A removable waste pipe slides into this guide, which runs through a cabinet full of electrics. Any liquid that gets past the pipe's seal must come out behind the machine, not inside it.

Measure along the axis from the inner end; the line falls 10.6° to the rear.
- Inner end: welded into a 304 socket with a 22.1 seat.
- At 138: passes a 1.5 mm steel plate through a 22.9 hole, and is welded to it. The plate's outer side is cleared from 141 on.
- From 151: the waste pipe's flange.
- Pipe: 19.05 outside. Its O-ring, 17 x 1.5, sits in a groove of 17.3 root, centred 4.5 from the inner end. It enters from the rear, with the pipe possibly resting on one side.

It meets photoresist, PGMEA and isopropanol, with no pressure. 150 a year.

Seamless 304 tube, faced on the lathe, suits a straight guide that is welded at both places. It is 22 outside to fit the socket.

The bore of 19.6 does two jobs. It leaves the pipe 0.275 a side, and it squeezes the O-ring from 1.5 to (19.6 − 17.3)/2 = 1.15, or 23%.

In its groove the ring measures 20.3 across. With the pipe lying on one side, its edge reaches a radius of 10.425. So the mouth opens to 20.9, radius 10.45, and tapers in over 2 mm at 18°. The edges are rounded, R0.2 at the lip and R2 where the taper meets the bore, so that they don't cut the ring.

Both ends have this mouth, so the sleeve can't be welded in backwards. At 148 long it passes the plate and stops 3 short of the flange, which leaves a gap where a leak drips in sight.

The part in build123d (millimetres):

```python
"""Waste sleeve. Welded through from the socket to the outside: it guides the waste pipe, and leads out whatever passes its O-ring.
Its mouth takes the ring even with the pipe off centre; both ends are alike, so it can't be welded in the wrong way round."""

from build123d import *

SLEEVE_D, SLEEVE_BORE, SLEEVE_L, SLEEVE_EDGE = 22, 19.6, 148, 0.2
SLEEVE_MOUTH_R, SLEEVE_MOUTH_L, SLEEVE_LIP_R, SLEEVE_BLEND_R = 0.65, 2, 0.2, 2  # the O-ring's lead-in: 18 degrees, both edges rounded, ISO 3601-2

r, bore, mouth = SLEEVE_D / 2, SLEEVE_BORE / 2, SLEEVE_BORE / 2 + SLEEVE_MOUTH_R
with BuildPart() as sleeve:
    with BuildSketch(Plane.XZ) as wall:
        Polygon((mouth, 0), (r, 0), (r, SLEEVE_L), (mouth, SLEEVE_L), (bore, SLEEVE_L - SLEEVE_MOUTH_L), (bore, SLEEVE_MOUTH_L), align=None)
        fillet(wall.vertices().group_by(Axis.X)[1], SLEEVE_LIP_R)
        fillet(wall.vertices().group_by(Axis.X)[0], SLEEVE_BLEND_R)
        chamfer(wall.vertices().group_by(Axis.X)[-1], SLEEVE_EDGE)
    revolve(axis=Axis.Z)

result = sleeve.part
```
